- Bracket in a camera stabiliser's cradle: slides on an upright and carries the camera's seat.
- Datum: upright's camera-side face, x = 0, positive away from the camera; z = 0 at the seat's support.
- Upright: 30 mm wide (y), 7 mm thick, rear edges bevelled 2.4 mm. A cover fills y = ±12 behind it.
- Tilt hub: 52 mm disc behind the upright, from x = 7 to 14, its centre at y = 0, z = 70.5 with the bracket as drawn. The bracket slides up 41 mm from there, so its upper part must end short of x = 7 to pass the disc.
- Clamping jaw on the +y side: M4 screw at x = −4.5, z = 9; 2.5 mm guide pin at x = −4.5, z = −2.5.
- Seat: channel for a 30 mm dovetail, 60° flanks, 5.6 mm deep; 71.5 mm long, centred near x = −95, moves 10 mm left and 25 mm right.
- Seat's catch: 2 mm pin, reaching under 3 mm below z = 0, at y = −6.5, x = −63; pressing it moves it 3.4 mm toward +y. It must stop the seat at both ends.
- Camera: from x = −28 leftward, above z = 16.
- Load: 60 N down at x = −100.
- 20,000 a year.

The load turns the bracket on the upright with 60 N × 0.1 m = 6 N m. A tall hook spreads that: it grips from z = −8.5 to 26 mm, so the end forces are about 175 N. The hook stays within 14 mm of the upright and leaves the camera its room.

I die-cast it in A380 with the dovetail to size. Only the hook's inner faces and the jaw's land are milled, because they decide how straight the platform stands. The fixed hook takes the bevel on the −y side. The +y side is a flat land with an M4 thread and a reamed pin hole.

The bar runs to x = −130 mm. Pockets underneath save mass and leave a 5.5 mm web. A groove on top, 3 mm deep, guides the catch pin and leaves 2.5 mm of that web below it; its closed end stops the seat to the right, and an M2 screw in the groove stops it to the left. At the weakest section, near x = −37, the load gives 3,800 / 109 = 35 MPa.

The part in build123d (millimetres):

```python
"""Platform. Hooks on the upright with a tall cheek, which passes the tilt hub, and reaches under the camera as a dovetail bar."""

import math
from collections import namedtuple
from build123d import *

CUT = Mode.SUBTRACT
DRAFT = 1
CORE_DRAFT = 2
INCH_THREAD = 6.35  # 1/4-20 UNC, ISO 1222
PITCH = {2: 0.4, 2.5: 0.45, 3: 0.5, 4: 0.7, INCH_THREAD: 1.27}
TAP_DRILL = {2: 1.6, 2.5: 2.05, 3: 2.5, 4: 3.3, INCH_THREAD: 5.1}
DOWEL_PRESS = 0.02  # hardened m6 pins stand in holes reamed this much smaller
UP = (0, 0, 1)
BACK = (0, -1, 0)
TILT_REACH = 110.5
LOCK_PIN = 2.5
LOCK_TOP = 12.5
FLANK = 60
JAW_LIFT = 0.8
UPRIGHT_HALF = 15
UPRIGHT_T = 7
UPRIGHT_BEVEL = 2.4
BAR_Z, BAR_HALF, BAR_T, BAR_END, ROOT_TOP = 340.5, 15, 8.5, -130, 6.5
CHEEK_TOP, HOOK_STUD, JAW_PIN, JAW_PIN_DEPTH = 26, (-4.5, 9), (-4.5, -2.5), 6
PLATE_X = -2
SEAT_REAR = -27
SEAT_SLIDE = (-10, 25)
CATCH_STROKE = 3.4
CATCH_DOG = 20.5
CATCH_X = 29.8


def sin(degrees):
    return math.sin(math.radians(degrees))


def tan(degrees):
    return math.tan(math.radians(degrees))


def level(z):
    """Sketch plane for (x, y); it faces up."""
    return Plane.XY.offset(z)


def flank(x):
    """Sketch plane for (y, z); it faces right."""
    return Plane.YZ.offset(x)


def rear(y):
    """Sketch plane for (x, z); it faces back."""
    return Plane.XZ.offset(-y)


def trace(corners, closed=True):
    """Lines through corners (u, v) or (u, v, radius)."""
    points, stops, edges = [Vector(*c[:2]) for c in corners], [], []
    for k, (corner, p) in enumerate(zip(corners, points)):
        if len(corner) < 3 or not corner[2]:
            stops.append((p, None, p))
            continue
        a, b = (points[k - 1] - p).normalized(), (points[(k + 1) % len(points)] - p).normalized()
        half, r = a.get_angle(b) / 2, corner[2]
        stops.append((p + a * (r / tan(half)), p + (a + b).normalized() * (r / sin(half) - r), p + b * (r / tan(half))))
    for k, (start, middle, end) in enumerate(stops):
        if middle is not None:
            edges.append(Edge.make_three_point_arc(start, middle, end))
        onward = stops[(k + 1) % len(stops)][0]
        if (closed or k < len(stops) - 1) and (onward - end).length > 1e-6:
            edges.append(Edge.make_line(end, onward))
    return Wire(edges)


def outline(corners, on=Plane.XY):
    face = Face(trace(corners))
    return (face if face.normal_at().Z > 0 else -face).moved(on.location)


def rect(u0, u1, v0, v1, r=0, on=Plane.XY):
    return outline([(u0, v0, r), (u1, v0, r), (u1, v1, r), (u0, v1, r)], on)


def mirrored(half):
    """The corners of a symmetric outline, from those on its right."""
    return [*half, *((-c[0], *c[1:]) for c in reversed(half) if c[0])]


Bore = namedtuple("Bore", "at along d depth thread sink reamed hand", defaults=(0, 0, False, "right"))


def drill(bores):
    """Drilled holes; depth is that of the full diameter. A thread is plain, at its major diameter, and thread deep."""
    tools = []
    for b in bores:
        r, core = b.d / 2, (TAP_DRILL[b.d] if b.thread else b.d) / 2
        mouth = [(b.sink / 2, 0), (r, b.sink / 2 - r)] if b.sink else [(r, 0)]
        step = [(r, b.thread), (core, b.thread)] if b.thread else []
        tool = Solid.revolve(outline([(0, 0), *mouth, *step, (core, b.depth), (0, b.depth + core / tan(59))], Plane.XZ), 360, Axis.Z)
        tools.append(tool.moved(Plane(b.at, z_dir=b.along).location))
    add(tools, mode=CUT)


def tapped(at, along, d, thread, hand="right"):
    return Bore(at, along, d, thread + 2 * PITCH[d], thread, hand=hand)


UPRIGHT_FACE = LOCK_TOP + UPRIGHT_T
PLATFORM = Pos(TILT_REACH - UPRIGHT_FACE, 0, BAR_Z)
BAR_LAND, ROOT_REAR, ROOT_FRONT, HOOK_TIP, CHEEK_TIP = JAW_LIFT, -20.5, 12.2, UPRIGHT_T + 0.6, UPRIGHT_T - 0.3
_bevel = UPRIGHT_T - UPRIGHT_BEVEL
HOOK_WALL = -UPRIGHT_HALF - 0.8  # the hook bears on the upright's face and bevel only
JAW_LAND = [(-17, ROOT_FRONT + 5), (-17, ROOT_FRONT, 2.55), (2, ROOT_FRONT)]
HOOK = [(0, ROOT_FRONT + 1), (0, HOOK_WALL, 2.55), (_bevel + 0.07 + HOOK_WALL + UPRIGHT_HALF, HOOK_WALL, 2.55), (HOOK_TIP + 2, -UPRIGHT_HALF - 0.07 + HOOK_TIP + 2 - _bevel)]
DOG_X, DOG_Y = PLATE_X + CATCH_X - PLATFORM.position.X, SEAT_REAR + CATCH_DOG
BAR_STOP = (DOG_X + SEAT_SLIDE[0] - 2, DOG_Y)
BAR_WEB, GROOVE_DEPTH = 5.5, 3
PLATFORM_BORES = [tapped((HOOK_STUD[0], ROOT_FRONT, HOOK_STUD[1]), BACK, 4, 8.5), tapped((*BAR_STOP, -BAR_WEB), UP, 2, 3.4),
                  Bore((JAW_PIN[0], ROOT_FRONT, JAW_PIN[1]), BACK, LOCK_PIN - DOWEL_PRESS, JAW_PIN_DEPTH + 1, reamed=True)]


def dog_groove():
    return Solid.extrude_taper(-rect(BAR_END - 3, DOG_X + SEAT_SLIDE[1] + 1.05, DOG_Y - 1.6, DOG_Y + CATCH_STROKE + 1.6, 1), Vector(0, 0, -GROOVE_DEPTH), 3)


machined = True

with BuildPart() as platform:
    bar = mirrored([(BAR_HALF - 0.05, 0), (BAR_HALF, -BAR_LAND), (BAR_HALF - (BAR_T - BAR_LAND) / tan(FLANK), -BAR_T)])
    extrude(outline(bar, flank(BAR_END)), -BAR_END - 16)
    extrude(outline([(BAR_END - 1, 1), (BAR_END - 1, -10), (BAR_END + 1.5, -10), (BAR_END, -BAR_LAND), (BAR_END + 0.1, 1)], rear(20)), 40, mode=CUT)
    stock = ROOT_FRONT + 0.7
    root = [(-32, -14), (-14, ROOT_REAR, 10), (HOOK_TIP, ROOT_REAR, 2), (HOOK_TIP, -12.1), (CHEEK_TIP, -12.1), (_bevel - 0.7, -14.2), (0.8, -14.2), (0.8, stock + 0.2), (-14, stock + 0.2), (-16, 14), (-32, 14)]
    with BuildPart():
        extrude(outline(root, level(-BAR_LAND)), ROOT_TOP + BAR_LAND, taper=DRAFT)
        extrude(-outline([*root[:-4], (0.8, ROOT_FRONT), (-15, ROOT_FRONT), *root[-2:]], level(-BAR_LAND)), BAR_T - BAR_LAND, taper=DRAFT)
        extrude(outline([(-33, -0.5), (-15, ROOT_TOP), (-15, 10), (-33, 10)], rear(20)), 40, mode=CUT)
    hook = [(-10, ROOT_REAR + 0.2, 1), (CHEEK_TIP + 0.1, ROOT_REAR + 0.2, 2), (CHEEK_TIP + 0.1, -12.4), (_bevel - 0.6, -14.4), (0.6, -14.4), (0.6, stock), (-14, stock)]
    extrude(outline([*hook, (-14, 8.8, 1), (-3.4, 8.8, 1), (-3.4, -16.4, 1), (-10, -16.4, 1)], level(ROOT_TOP - 3)), CHEEK_TOP - ROOT_TOP + 3, taper=DRAFT)
    extrude(rect(-8.4, -2, 1, 10, 1.5, level(ROOT_TOP - 3)), HOOK_STUD[1] + 7 - ROOT_TOP, taper=CORE_DRAFT)
    for x0, x1 in ((BAR_END + 5, -95), (-92, -65), (-62, -35)):
        extrude(rect(x0, x1, -8.8, 8.8, 1.2, level(-BAR_T)), BAR_T - BAR_WEB, taper=3, mode=CUT)
    extrude(rect(-28, -19, -11.5, 10.5, 1.5, level(-BAR_T)), BAR_T - 1.5, taper=CORE_DRAFT, mode=CUT)
    extrude(rect(-16.5, -8, -15.5, 9, 1.5, level(-BAR_T)), BAR_T + ROOT_TOP - 3, taper=CORE_DRAFT, mode=CUT)
    extrude(rect(-10, -3, -15.5, -1, 1.5, level(-BAR_T)), BAR_T + ROOT_TOP - 3, taper=CORE_DRAFT, mode=CUT)
    add(dog_groove(), mode=CUT)
    if machined:
        extrude(outline([*JAW_LAND, (2, JAW_LAND[0][1])], level(-BAR_LAND)), CHEEK_TOP + BAR_LAND, mode=CUT)
        extrude(outline([*HOOK, (HOOK_TIP + 2, HOOK[0][1])], level(-BAR_T)), CHEEK_TOP + BAR_T, mode=CUT)
        drill(PLATFORM_BORES)

result = platform.part
```
